Cables on a turntable are gripped by slit rubber blocks, and each block needs a pair of frames to press it against a flat steel face. One frame is wanted, usable on both sides of the block, 1600 a year. From the block's mid-plane, an 8 mm thick flange, 86 mm wide and 63 mm deep, lies between the two frames; beyond it the block's core is 80 mm wide and 61.2 mm deep with 4 mm corners, and ends 19.5 mm from the mid-plane. The core must be squeezed by about 1 mm toward the steel face, and pushes back with about 100 N. M6 screws pass through that face 66 mm either side of the middle and 11 mm from the mid-plane. Nothing may stand more than 68 mm off the face. The place is oily, at 0 to 55 °C.

At 1600 identical pieces a year, a moulding tool is worth having, and PA6-GF30 stands oil and stays stiff. The frame is a U with two ears. Walls and ears are all 4 mm at the flange, so they cool evenly.

Inside it is 80 mm wide and 60 mm deep. The block's core is 61.2 mm deep, so tightening the screws squeezes it by 1.2 mm at the flange and, with the draft, by 1.0 mm at the far edge, and closes its slits on the cables. The outside stands 64 mm off the steel face, within the 68 allowed.

The frame is 16 mm high, which covers the core beyond the flange. If its front wall were free to turn at both ends, 100 N spread over 80 mm would bend it with 1000 N mm. Draft leaves the wall 3.8 mm thick on average: 1000 / (16 × 3.8² / 6) = 26 MPa, low for this material.

The walls have 0.6° of draft along their height, away from the flange. The ears' backs stay flat, so they lie fully on the steel, and an 8 mm radius leads each wall into its ear.

The part in FreeCAD (millimetres):

```python
"""Clamp frame. z = 0 is the face that lies on the block's flange, 4 mm from the block's mid-plane; y = 0 is the steel face.
The walls have draft from z = 0 up; the backs of the ears are flat."""

import math
import FreeCAD as App
import Part
from FreeCAD import Vector

CLEARANCE = {3: 3.4, 4: 4.5, 5: 5.5, 6: 6.6, 8: 9, 12: 13.5, 14: 15.5, 16: 17.5}
CLAMP_SCREW_X = 66
CLAMP_SCREW_Z = 11
EAR_X = 73
FRAME_HALF, FRAME_DEEP, FRAME_H, FRAME_WALL, FRAME_GAP, EAR_T = 44, 64, 16, 4, 8, 4
FRAME_CORNER = 8
EAR_CORNER = 3
FRAME_DRAFT = 0.6


def tan(angle):
    return math.tan(math.radians(angle))


EAR_HOLES = [(x, CLAMP_SCREW_Z - FRAME_GAP / 2) for x in (-CLAMP_SCREW_X, CLAMP_SCREW_X)]


def rounded_polygon(corners):
    """A closed wire through (point, radius) corners; radius 0 leaves a corner sharp."""
    runs = []
    for i, (point, radius) in enumerate(corners):
        if not radius:
            runs.append([point])
            continue
        to_last = (corners[i - 1][0] - point).normalize()
        to_next = (corners[(i + 1) % len(corners)][0] - point).normalize()
        half = to_last.getAngle(to_next) / 2
        setback = radius / math.tan(half)
        middle = (to_last + to_next).normalize() * (radius / math.sin(half) - radius)
        runs.append([point + to_last * setback, point + middle, point + to_next * setback])
    edges = []
    for i, run in enumerate(runs):
        if len(run) == 3:
            edges.append(Part.Arc(*run).toShape())
        edges.append(Part.LineSegment(run[-1], runs[(i + 1) % len(runs)][0]).toShape())
    return Part.Wire(edges)


def frame_elevation():
    """The frame from the front: its ears have round corners, and draft at their ends."""
    top_x = EAR_X - FRAME_H * tan(FRAME_DRAFT)
    points = [(-EAR_X, 0), (EAR_X, 0), (top_x, FRAME_H), (-top_x, FRAME_H)]
    return Part.Face(rounded_polygon([(Vector(x, 0, z), EAR_CORNER) for x, z in points]))


inner_x, back = FRAME_HALF - FRAME_WALL, 0.5


def frame_outline(z):
    """The frame from above at height z, where the draft has moved each wall in."""
    d = z * tan(FRAME_DRAFT)
    right = [
        (FRAME_HALF - d, -FRAME_DEEP + d, FRAME_CORNER - d),
        (FRAME_HALF - d, -EAR_T + d, FRAME_CORNER + d),
        (EAR_X + 1 - d, -EAR_T + d, 0),
        (EAR_X + 1 - d, back - d, 0),
        (inner_x + d, back - d, FRAME_CORNER + EAR_T - d),
        (inner_x + d, FRAME_WALL - FRAME_DEEP - d, FRAME_CORNER - FRAME_WALL + d),
    ]
    corners = right + [(-x, y, radius) for x, y, radius in reversed(right)]
    return rounded_polygon([(Vector(x, y, z), radius) for x, y, radius in corners])


frame = Part.makeLoft([frame_outline(0), frame_outline(FRAME_H)], True, True)
frame = frame.common(frame_elevation().extrude(Vector(0, -(FRAME_DEEP + 1), 0)))
for x, z in EAR_HOLES:
    frame = frame.cut(Part.makeCylinder(CLEARANCE[6] / 2, EAR_T, Vector(x, 0, z), Vector(0, -1, 0)))

result = frame
Part.show(result)
```
